- Two transport wheels share one fixed axle under a glass lift. This part keeps them apart.
- Axle: 18 mm diameter, running right through.
- Hubs: 74 mm wide, centred 62 mm either side of the middle, so their inner faces are 50 mm apart. Each hub face is flat out to about 47 mm diameter.
- The wheels must turn freely and independently.
- Sideways push from a wheel when the tipped lift is steered: about 300 N.
- Wet, dirty ground; no greasing.
- One per lift, 150 a year.

Only a sideways push of 300 N has to be carried, so a plain sawn tube does the job. It is S235, 25 mm outside and 19 mm inside.

The bore clears the 18 mm axle by 1 mm, so the tube slides on even with some dirt or plating build-up. The 3 mm wall leaves about 207 mm² of end face, and the push gives 1.45 MPa. The outside diameter stays well within the flat part of each hub.

The length is 48.8 mm in a gap of 50, which leaves 0.6 mm at each end. The wheels can turn at different speeds without being pinched. Zinc plating covers the bore as well, where paint would be hard to apply evenly.

CAD program (build123d, mm):

```python
"""Wheel spacer."""

from functools import cache
from build123d import *

Z = Vector(0, 0, 1)
END_PLAY = 0.6  # between each end of the tube and its hub
TRANSPORT_W = 74
TRANSPORT_Y = 62


def disc(d, u=0, v=0, plane=Plane.XY):
    with BuildSketch(plane) as sketch:
        with Locations((u, v)):
            Circle(d / 2)
    return sketch.sketch


def plate(face, t, mode=Mode.ADD):
    extrude(face, t / 2, both=True, mode=mode)


def rod(d, start, way, length, mode=Mode.ADD):
    extrude(disc(d, plane=Plane(start, z_dir=way)), length, mode=mode)


def bore(d, start, way, depth):
    rod(d, start, way, depth, Mode.SUBTRACT)


@cache
def make_wheel_spacer():
    length = 2 * TRANSPORT_Y - TRANSPORT_W - 2 * END_PLAY
    with BuildPart() as part:
        plate(disc(25), length)
        bore(19, (0, 0, -length / 2), Z, length)
    return part.part


result = make_wheel_spacer()
```
